Fibre modules travel with their two ports closed. Design the closure; it should hold in transport and come out by finger at under 10 N. Measure from the nose's front face, its underside and its middle, in mm.

The ports are square, 4.75 at the mouth and about 4.65 deeper in, with axes at ±3.125 and 4.45 up. Along the top of each, a channel for the fibre plug's lever runs 11 deep, 4.55 wide for the first 5.9 and 2.8 beyond. Inside each port, a delicate optical barrel begins 9.3 deep and must not be touched.

A wire handle stands before the nose: legs 0.8 thick, 12.1 apart inside, from 0.65 to 1.45 ahead of the face. It leans back above 7.8 height, and its bottom bar lies just below the underside. The handle stays shut while the closure is in. 500,000 a year.

A soft grip that does not mark the ports suggests TPE, injection moulded in one piece.

Two prongs, 4.6 mm square at the root and tapering, go in 9.0 mm and stop 0.3 mm short of the barrels. They are free in the ports; a tapered rib on each side, 4 mm long, is squeezed by about 0.1 mm at the mouth and does the holding. I estimate 5 to 8 N, to be tested. Bores of 3.0 mm keep the prong walls near 0.8 mm, so they do not sink.

The finger block is 12.4 x 7.3 x 3.6 mm and starts 1.5 mm ahead of the nose, just clear of the legs. A step 11.25 mm wide passes between them and seats on the nose. The front face has a dimple 0.3 mm deep. The lever channels stay open above the prongs, so some dust can still enter.

CAD program (OpenSCAD, mm):

```openscad
// Dust plug.

$fn = 96;

PORT_X = 6.25 / 2;
PORT_Z = 4.45;
PORT = 4.77;
DRAFT = 0.5;
PLUG_W = 12.4;
PLUG_H = 7.3;
PLUG_Y = [-5.1, -1.5];
PLUG_R = 0.4;
DIMPLE_R = 0.9;
DIMPLE_DEPTH = 0.3;
PLUG_STEP = 5.0;
PRONG = 4.6;
PRONG_L = 9.0;
PRONG_BORE = 3.0;
RIB_R = 0.35;
RIB_L = 4.0;
RIB_SQUEEZE = 0.1;
CHAMFER = 0.2;

front = PLUG_Y[0];
back = PLUG_Y[1];
eps = 0.01;

function both(half) = [-half, half];

module facing_rear(x, y, z) {
    translate([x, y, z]) rotate([-90, 0, 0]) children();
}

module rounded_rect(width, height, radius) {
    offset(r = radius)
        square([width - 2 * radius, height - 2 * radius], center = true);
}

// A block whose corners, of the given radius at the base, are turned from a profile
module turned_block(width, height, radius, profile) {
    hull()
        for (x = both(width / 2 - radius), y = both(height / 2 - radius))
            translate([x, y, 0])
                rotate_extrude()
                    polygon(profile);
}

module plug_body() {
    depth = back - front;
    radius = PLUG_R + 0.1;
    steps = 24;
    // Centre of the fillet, which touches the drafted wall and the front face
    z = depth - PLUG_R;
    r = radius - z * tan(DRAFT) - PLUG_R / cos(DRAFT);

    translate([0, back, PLUG_H / 2])
        rotate([90, 0, 0])
            turned_block(PLUG_W, PLUG_H, radius, concat(
                [[0, 0], [radius, 0]],
                [for (i = [0 : steps])
                    let (a = DRAFT + (90 - DRAFT) * i / steps)
                    [r + PLUG_R * cos(a), z + PLUG_R * sin(a)]],
                [[0, depth]]
            ));
}

module prong() {
    end_r = PLUG_R - PRONG_L * tan(DRAFT);

    turned_block(PRONG, PRONG, PLUG_R, [
        [0, -eps],
        [PLUG_R, -eps],
        [end_r + CHAMFER * sin(DRAFT), PRONG_L - CHAMFER * cos(DRAFT)],
        [end_r - CHAMFER, PRONG_L],
        [0, PRONG_L]
    ]);
}

module rib() {
    translate([0, 0, -eps])
        cylinder(h = RIB_L + eps, r1 = RIB_R, r2 = RIB_R - RIB_SQUEEZE);
}

module bore() {
    depth = PRONG_L - back;
    cylinder(
        h = depth + eps,
        r1 = PRONG_BORE / 2 - depth * tan(DRAFT),
        r2 = PRONG_BORE / 2 + eps * tan(DRAFT)
    );
}

difference() {
    union() {
        plug_body();

        // The step that seats on the nose, and the two hollow prongs
        facing_rear(0, back - eps, PORT_Z)
            linear_extrude(height = eps - back)
                rounded_rect(2 * PORT_X + PLUG_STEP, PLUG_STEP, PLUG_R);
        for (port = both(PORT_X))
            facing_rear(port, 0, PORT_Z) prong();

        // The prongs are free in their bays, and grip by a rib on each side
        for (port = both(PORT_X), x = both(PORT / 2 + RIB_SQUEEZE - RIB_R))
            facing_rear(port + x, 0, PORT_Z) rib();
    }

    for (port = both(PORT_X))
        facing_rear(port, back, PORT_Z) bore();

    facing_rear(0, front + DIMPLE_DEPTH - DIMPLE_R, PLUG_H / 2)
        sphere(r = DIMPLE_R);
}
```
